- Links one long spring of a chest expander to its handle. Users take springs off and on by hand to change the load.
- At one end: a fixed 4 mm rod, bare for 7 mm, with 4 mm free behind its axis. The clip must swing on it.
- At the other end: the spring's closed eye, of 1.2 mm wire and 5.9 mm wide inside.
- Neighbouring clips sit 21 mm away on either side.
- Pull: 44 N in use, 88 N as proof.
- A slack spring must not fall out, and no tool may be needed.
- Rod to eye: up to 60 mm.
- 500,000 a year.

Hand release with a safe catch suggests a loop that is its own spring. One strip of 0.8 mm spring steel runs from a hook, along a straight back, round a heel on the rod and returns as a 39 mm blade. The blade rests against the inside of the hook's tip, overlapping it by 3 mm. Pushing it in against a finger on the back takes only about 1 N per millimetre, as the heel and the back bend along with the blade, so a thumb can let the eye past.

The strip is 6 mm wide, which leaves 0.5 mm a side in the rod's gap but would not enter the eye. The nose therefore narrows to 3.5 mm. There the pull acts 3.6 mm off the back: 44 x 3.6 / 0.37 mm³ gives about 425 MPa of bending, and 850 MPa at proof load, which hard strip bears.

Inside bends are 3.2 mm, four thicknesses, so the strip does not crack. It is cut from coil on a multi-slide, stress-relieved, tumbled smooth for the eye, plated and baked.

CAD program (CadQuery, mm):

```python
"""Clip. The heel's bend is centred on the origin; under pull the rod's axis lies at Y = -1.2, and the eye toward +Y."""

import math

import cadquery as cq

CLIP_L, CLIP_W, NOSE_W, NOSE_TAPER = 50, 6, 3.5, 4
CLIP_T, CLIP_HOOK, CLIP_BLADE, BLADE_ANGLE = 0.8, 6, 39, 1.3
CLIP_R = 4 * CLIP_T  # the least bend in hard strip
CLIP_BACK = CLIP_L - 2 * (CLIP_R + CLIP_T)


def both_sides(points):
    """A symmetric outline from its right half."""
    return [*points, *[(-x, y) for x, y in reversed(points) if x]]


def on_heel(angle):
    """The point of the heel's bend at an angle in degrees."""
    return r * math.cos(math.radians(angle)), r * math.sin(math.radians(angle))


r, nose_y = CLIP_R + CLIP_T / 2, CLIP_BACK - CLIP_HOOK

# Hook, back, heel and blade; the blade presses on the inside of the hook's tip
path = (
    cq.Workplane("YZ")
    .moveTo(nose_y, -r)
    .lineTo(CLIP_BACK, -r)
    .threePointArc((CLIP_BACK + r, 0), (CLIP_BACK, r))
    .lineTo(0, r)
    .threePointArc(on_heel(180 + BLADE_ANGLE / 2), on_heel(270 + BLADE_ANGLE))
    .polarLine(CLIP_BLADE, BLADE_ANGLE)
    .wire()
)
clip = cq.Workplane("XZ", origin=(0, nose_y, -r)).rect(CLIP_W, CLIP_T).sweep(path)

# The nose narrows, to lie in the crown of the spring's eye
outline = (
    cq.Workplane("XY")
    .polyline(both_sides([(CLIP_W / 2, -CLIP_L), (CLIP_W / 2, nose_y - NOSE_TAPER), (NOSE_W / 2, nose_y), (NOSE_W / 2, CLIP_L)]))
    .close()
    .extrude(CLIP_L, both=True)
)

result = clip.intersect(outline)
```
